One side of a robot arm's shoulder drum has to be closed, and the closure also holds one of the shaft's two tapered roller bearings. Measured along the shaft from the drum's middle, the drum's mouth is at 36 mm (144 mm bore, 168 mm outside, eight M4 threads on a 157 mm circle); the bearing, with an 80 mm cup, lies at 16 to 36 mm with a picked shim of about 0.5 mm behind it, a 50 x 68 x 7 mm lip seal runs outside that, a turning rim of 120 mm ends at 15 mm and the arm's cheek begins at 46 mm. At the peak torque of 580 N m the worm pushes the shaft, midway between this bearing and its twin, with about 9.1 kN across and 2.4 kN along, outdoors, in twelve robots a year.

Bearing, seal and spigot must share one axis, so this is a turned piece in 6061-T6, drilled afterwards on the mill.

A hub of 96 mm reaches into the drum to 16 mm, 1 mm short of the turning rim, and holds the cup over its whole width in an 8 mm wall. Behind the cup the bore steps down to 68 mm. That step takes the thrust through the shim, and the same 68 mm bore is the seal's seat. Changing the shim sets the bearings' play without machining anything again.

A 143.94 mm spigot, 5 mm long, centres the cover in the drum with 0.06 mm of play. The flange is 8 mm thick and ends at 44 mm, 2 mm from the moving cheek. The eight screws are countersunk for that reason. They share the 2.4 kN and the thrust that tapered bearings add under a load across the shaft, together well under 1 kN a screw.

The model, in build123d:

```python
"""Shoulder cover."""

from functools import cache
from math import acos, cos, radians, sin, tan
from build123d import *

def polar(radius, angle, centre=(0, 0)):
    return centre[0] + radius * cos(radians(angle)), centre[1] + radius * sin(radians(angle))


def circle_of(d, count, first=0, centre=(0, 0)):
    return [polar(d / 2, first + 360 * k / count, centre) for k in range(count)]


def on(z, points):
    return [(x, y, z) for x, y in points]


CLEARANCE = {3: 3.4, 4: 4.5, 5: 5.5, 6: 6.6, 8: 9}
K5 = 0.01
SHIM = 0.5  # nominal; each shim is picked at assembly to set its bearings' play
DRUM_R = 84
DRUM_HALF = 44
DRUM_SCREWS = circle_of(157, 8, 22.5)
CUT = Mode.SUBTRACT
DOWN = (0, 0, -1)


def closed(runs, z=0):
    """The face inside runs of one point (a corner) or three (an arc), joined by straight lines. It looks up."""
    runs = [[Vector(*p, z) for p in run] for run in runs]
    edges = []
    for run, after in zip(runs, runs[1:] + runs[:1]):
        if len(run) == 3:
            edges.append(Edge.make_three_point_arc(*run))
        if (after[0] - run[-1]).length > 1e-5:
            edges.append(Edge.make_line(run[-1], after[0]))
    face = Face(Wire(edges))
    return face if face.normal_at().Z > 0 else -face


def outline(*corners, z=0):
    """A polygon. A third number rounds that corner, or chamfers it if it is negative."""
    runs = []
    for before, corner, after in zip(corners[-1:] + corners[:-1], corners, corners[1:] + corners[:1]):
        here, size = Vector(*corner[:2]), (corner[2] if len(corner) > 2 else 0)
        back, ahead = (Vector(*before[:2]) - here).normalized(), (Vector(*after[:2]) - here).normalized()
        half = acos(max(-1, min(1, back.dot(ahead)))) / 2
        if size > 0:
            points = [here + back * (size / tan(half)), here + (back + ahead).normalized() * (size / sin(half) - size), here + ahead * (size / tan(half))]
            runs.append([(p.X, p.Y) for p in points])
        else:
            runs += [[(p.X, p.Y)] for p in ([here - back * size, here - ahead * size] if size else [here])]
    return closed(runs, z)


def section(*corners):
    """Half the section of a round piece, from corners (diameter, z) and an optional chamfer."""
    return Plane.XZ * outline(*[(c[0] / 2, c[1], *(-size for size in c[2:])) for c in corners])


def sink_tool(points, way, *steps):
    """Takes a round tool of steps (diameter, depth) out of the piece at each point."""
    tool = Solid.revolve(section((0, 0), *steps, (0, steps[-1][1])), 360, Axis.Z)
    add([Plane(p, z_dir=way).location * tool for p in points], mode=CUT)


def countersink(points, m, depth, way=DOWN, sunk=0):
    """For ISO 10642 heads, flush or sunk below the face."""
    across = 2.24 * m + 2 * sunk
    sink_tool(points, way, (across, 0), (CLEARANCE[m], (across - CLEARANCE[m]) / 2), (CLEARANCE[m], depth))


@cache
def make_shoulder_cover():
    with BuildPart() as p:
        revolve(section((80 - K5, 16, 0.5), (96, 16, 1), (96, 31), (143.94, 31, 0.5), (143.94, 36), (2 * DRUM_R, 36), (2 * DRUM_R, DRUM_HALF, 1.5), (68, DRUM_HALF, 0.5), (68, 36 + SHIM), (80 - K5, 36 + SHIM)), Axis.Z)
        countersink(on(DRUM_HALF, DRUM_SCREWS), 4, 8)
    return p.part


result = make_shoulder_cover()
```
